This piece throttles the last air out of a cylinder, so that the piston stops softly.
- Datum: the guide's seat on the cylinder, z outward.
- Air passes a sharp-edged 1.2 mm hole that starts at z = -6 mm. The needle must shut it completely.
- The guide has a 3 mm bore from z = -3.2 to 1.8 mm, then M2.5 × 0.45 up to 4.8 mm.
- O-ring 1.7 × 0.8 seals in that bore.
- Range: four turns from shut to the guide's step, which must hold the needle in.
- A lock nut 1.8 mm high runs on the stem above the guide.
- A knob with a 1.8 mm bore, 4.6 mm long, is pressed on the outer end.
- 1.0 MPa; 1,600 a year.

Four turns of 0.45 mm pitch give 1.8 mm of lift. The point tapers at 15 degrees a side, from 1.9 mm down to 0.7 mm, so one turn from shut shrinks it by 0.24 mm in the 1.2 mm hole. That is fine enough to set by hand, and most of the control lies in the first two turns.

The sealed land is 2.92 mm in diameter and 3.1 mm long. It is wider than the M2.5 stem, so it meets the guide's step at full lift and the needle cannot blow out. Its groove has a 1.7 mm floor and squeezes the 0.8 mm cord into 0.65 mm. At both ends of the range the groove stays inside the 3 mm bore.

Stainless 303 turns well at this size and does not rust in the air stream; it is passivated. The outer end is a knurled pin of 1.84 mm, a press fit in the knob.

The part in build123d (millimetres):

```python
"""Needle."""

from math import radians, tan
from build123d import *

EDGE = 0.3
KNOB_H = 4.6
KNOB_Z = 8
STEM_D, STEM_PITCH = 2.5, 0.45
GUIDE_BORE, GUIDE_BORE_TOP = 3, 1.8
SEAT_DEPTH = 6
SEAT_D = 1.2
NEEDLE_TURNS, NEEDLE_TAPER, TIP_D, SHANK_D = 2, 15, 0.7, 1.9  # set half open
LAND_PLAY = 0.08
LAND_L = 3.1
NEEDLE_GROOVE_D = 1.7
NEEDLE_GROOVE_W = 1.1
STEM_RELIEF_W, KNOB_BORE, KNOB_PRESS = 1.1, 1.8, 0.04  # the knob sits on a straight knurl
NEEDLE_LIFT = NEEDLE_TURNS * STEM_PITCH
LAND_TOP = GUIDE_BORE_TOP - NEEDLE_LIFT
NEEDLE_GROOVE_Z = LAND_TOP - (LAND_L + NEEDLE_GROOVE_W) / 2


def half_section(points):
    """A closed outline of (radius, z), to be revolved about Z."""
    with BuildSketch(Plane.XZ) as section:
        Polygon(*points, align=None)
    return section.sketch


def ring_section(bore, outside, length, edge=0):
    with BuildSketch(Plane.XZ) as section:
        with Locations((bore / 2, 0)):
            Rectangle((outside - bore) / 2, length, align=Align.MIN)
        if edge:
            chamfer(section.vertices(), edge)
    return section.sketch


TAPER = tan(radians(NEEDLE_TAPER))
TIP_Z = NEEDLE_LIFT - SEAT_DEPTH - (SEAT_D - TIP_D) / 2 / TAPER
LAND_R, PIN_R, NEEDLE_TOP = (GUIDE_BORE - LAND_PLAY) / 2, (KNOB_BORE + KNOB_PRESS) / 2, KNOB_Z + KNOB_H
NEEDLE_POINT = [(TIP_D / 2, TIP_Z), (SHANK_D / 2, TIP_Z + (SHANK_D - TIP_D) / 2 / TAPER), (SHANK_D / 2, LAND_TOP - LAND_L),
                (LAND_R, LAND_TOP - LAND_L), (LAND_R, LAND_TOP)]
NEEDLE_STEM = [(SHANK_D / 2, LAND_TOP), (SHANK_D / 2, LAND_TOP + STEM_RELIEF_W), (STEM_D / 2, LAND_TOP + STEM_RELIEF_W),
               (STEM_D / 2, KNOB_Z), (PIN_R, KNOB_Z), (PIN_R, NEEDLE_TOP - EDGE), (PIN_R - EDGE, NEEDLE_TOP)]

with BuildPart() as needle:
    revolve(half_section([(0, TIP_Z), *NEEDLE_POINT, *NEEDLE_STEM, (0, NEEDLE_TOP)]), Axis.Z)
    revolve(Pos(0, 0, NEEDLE_GROOVE_Z) * ring_section(NEEDLE_GROOVE_D, GUIDE_BORE, NEEDLE_GROOVE_W), Axis.Z, mode=Mode.SUBTRACT)

result = needle.part
```
